At the tip of a robot's arm, two rods hang on ball joints, one on each side. This part carries both balls.

Datum: the arm's middle plane, with z along the part.

- Arm: aluminium, 30 mm thick, with a 17 mm hole.
- Balls: inner faces at z = ±39.5, each 26 mm wide with an 8 mm bore and an 11 mm neck. An M8 × 40 screw comes in from outside through each ball.
- The eyes round the balls are 30 mm across and 8 mm wide, and tilt 39 degrees either way. Nothing may touch them.
- Load on each ball, across the part: 0.2 kN reversing in normal work, 1 kN at the drive's peak torque.

The part must come out for service. It stays unpainted in a dry hall. Yearly need: 240.

One shaft through the arm keeps both balls on a common axis. I turn it from cold-drawn stainless 303, which cuts cleanly and needs no coating.

A 24 mm collar bears on one side of the arm and an M16 × 1.5 nut pulls from the other. The 17 mm seat between them locates the pin. Two flats, 21 mm across, hold the collar against the nut's torque.

Both ends narrow to 14 mm, enough to back the ball's 11 mm neck while leaving room for the tilting eye. Each end has an M8 thread 17 mm deep for the 14 mm of screw that arrives.

The weakest section is the 13.6 mm thread relief. At peak its inner end sees 1 kN × 40.5 mm = 40.5 N m, or about 165 MPa before the nut's preload; normal work gives a fifth of that. The M8 drilling ends short of the relief, so this section stays solid.

Annealed 303 is too weak here. Tightened to 50 N m, the nut pulls with about 16 kN and adds 16 kN / 145 mm² = 110 MPa, which makes 275 MPa at peak; annealed bar is only sure of about 190 MPa, so the relief could stretch and the nut lose its grip. So I order the 303 as cold-drawn bar with a proof stress of at least 350 MPa, which is 1.27 times the stress at peak.

The model, in build123d:

```python
"""Elbow pin, turned from cold-drawn stainless 303 bar with a proof stress of at least 350 MPa."""

import math
from build123d import *

ROD_GAP = 105  # between the two balls of a pair
LEAD_IN = 0.5
PILOT_PLAY = 0.04  # comes off the spigot
PITCH = {3: 0.5, 4: 0.7, 5: 0.8, 6: 1, 8: 1.25, 10: 1.5, 12: 1.75, 16: 2}
TAP_DRILL = {3: 2.5, 4: 3.3, 5: 4.2, 6: 5, 8: 6.8, 10: 8.5, 12: 10.2, 16: 14}
ARM_T = 30
PIN_SEAT, PIN_COLLAR, PIN_COLLAR_T, PIN_FLATS, PIN_THREAD, PIN_END = 17, 24, 6, 21, 16, 14
PIN_THREAD_Z, PIN_RELIEF = (-32, -15), (13.6, 3)
BALL_W = 26
BALL_BORE = 8
PIN_HALF, PIN_TAP = (ROD_GAP - BALL_W) / 2, 17
BAR_CONE = 18


def chamfered(corners):
    """Corners (diameter, z) of a round piece's outline; a third number chamfers that corner."""
    out = []
    for k, (d, z, *size) in enumerate(corners):
        for other in (corners[k - 1], corners[(k + 1) % len(corners)]) if size else ():
            share = size[0] / math.hypot((other[0] - d) / 2, other[1] - z)
            out.append((d + (other[0] - d) * share, z + (other[1] - z) * share))
        out += [] if size else [(d, z)]
    return out


def half_section(corners):
    with BuildSketch(Plane.XZ) as section:
        with BuildLine():
            Polyline([(d / 2, z) for d, z in chamfered(corners)], close=True)
        make_face()
    return section.sketch


def stepped_hole(*steps, point=False):
    """What a hole takes away, down from z = 0: (diameter, depth) for each step, and the drill's point."""
    corners, top = [(0, 0)], 0
    for d, depth in steps:
        corners += [(d, -top), (d, -depth)]
        top = depth
    with BuildPart() as hole:
        revolve(half_section(corners + [(0, -top - point * drill_point(steps[-1][0]))]), Axis.Z)
    return hole.part


def drill_point(d):
    return d / 2 / math.tan(math.radians(70))


def tap_drill_depth(d, depth):
    return depth + 3 * PITCH[d]


def tapped_hole(d, depth):
    return stepped_hole((d, depth), (TAP_DRILL[d], tap_drill_depth(d, depth)), point=True)


def facing(origin, way):
    return Plane(origin, z_dir=way).location


PIN_OUTSIDE = [(0, -PIN_HALF), (PIN_END, -PIN_HALF, LEAD_IN), (PIN_END, PIN_THREAD_Z[0] - 1), (PIN_THREAD, PIN_THREAD_Z[0]), (PIN_THREAD, PIN_THREAD_Z[1]),
               (PIN_RELIEF[0], PIN_THREAD_Z[1]), (PIN_RELIEF[0], PIN_THREAD_Z[1] + PIN_RELIEF[1]), (PIN_SEAT - PILOT_PLAY, PIN_THREAD_Z[1] + PIN_RELIEF[1], LEAD_IN),
               (PIN_SEAT - PILOT_PLAY, ARM_T / 2), (PIN_COLLAR, ARM_T / 2), (PIN_COLLAR, ARM_T / 2 + PIN_COLLAR_T, LEAD_IN), (BAR_CONE, ARM_T / 2 + PIN_COLLAR_T),
               (PIN_END, PIN_HALF), (0, PIN_HALF)]

with BuildPart() as pin:
    revolve(half_section(PIN_OUTSIDE), Axis.Z)
    with Locations([facing((0, 0, s * PIN_HALF), (0, 0, s)) for s in (-1, 1)]):
        add(tapped_hole(BALL_BORE, PIN_TAP), mode=Mode.SUBTRACT)
    with Locations([(0, s * (PIN_FLATS + PIN_COLLAR) / 2) for s in (-1, 1)]):  # spanner flats
        Box(PIN_COLLAR, PIN_COLLAR, 2 * PIN_HALF, mode=Mode.SUBTRACT)

result = pin.part
```
